A welded pedestal carries a robot's beam on two steel columns, and this part ties the columns together so that they do not rack when the carriage hits its end stop with 12 kN along the beam. The columns are 120 mm deep with 10 mm walls and 15 mm corner radii; foot and head plate lie 441 mm apart, and from the upright column's inner face the leaning column is 314.6 mm away at the foot and 252.6 mm at the head. Two are needed per pedestal, one near the front and one near the back, 600 a year, in a hall with oil mist.

The job is shear between two columns, so a flat plate that fills the gap does it, welded along all four edges. It is laser-cut from S235, which welds to the columns without preparation, and painted with the pedestal.

The outline follows the gap: 441 mm high, 314.6 mm wide below and 252.6 mm above, with one edge sloping at 8 degrees.

At the narrow top, two plates of 12 mm carry 12,000/(2 x 252.6 x 12) = 2 MPa, so strength does not set the thickness. I take 12 mm because it is close to the columns' 10 mm wall, and both sides of the fillet weld then heat alike. The edges are plain, with no holes or notches: the pair of plates closes a box between the columns, which is stiff in torsion too.

The model, in FreeCAD:

```python
"""Pedestal web, drawn lying flat: x runs along the beam, with the upright column's inner face at x = 150; y is the height over the foot plate, z the thickness."""

import math
import FreeCAD as App
import Part
from FreeCAD import Vector

PLATEN_Z = 27  # underside of the foot plate
FOOT_T = 20
FOOT_TOP = PLATEN_Z + FOOT_T
HEAD_T = 19
BEAM_Z = PLATEN_Z + 480  # underside of the beam
COLUMN_H = BEAM_Z - FOOT_TOP - HEAD_T
COLUMN_X = 80
COLUMN_AT, STRUT_AT, STRUT_LEAN = 190, -205, 8  # the left column leans inward
WEB_T = 12

left, right = STRUT_AT + COLUMN_X / 2 / math.cos(math.radians(STRUT_LEAN)), COLUMN_AT - COLUMN_X / 2
outline = Part.makePolygon([
    Vector(left, 0, 0),
    Vector(right, 0, 0),
    Vector(right, COLUMN_H, 0),
    Vector(left + COLUMN_H * math.tan(math.radians(STRUT_LEAN)), COLUMN_H, 0),
    Vector(left, 0, 0),
])
web = Part.Face(outline).extrude(Vector(0, 0, WEB_T))

result = web
Part.show(result)
```
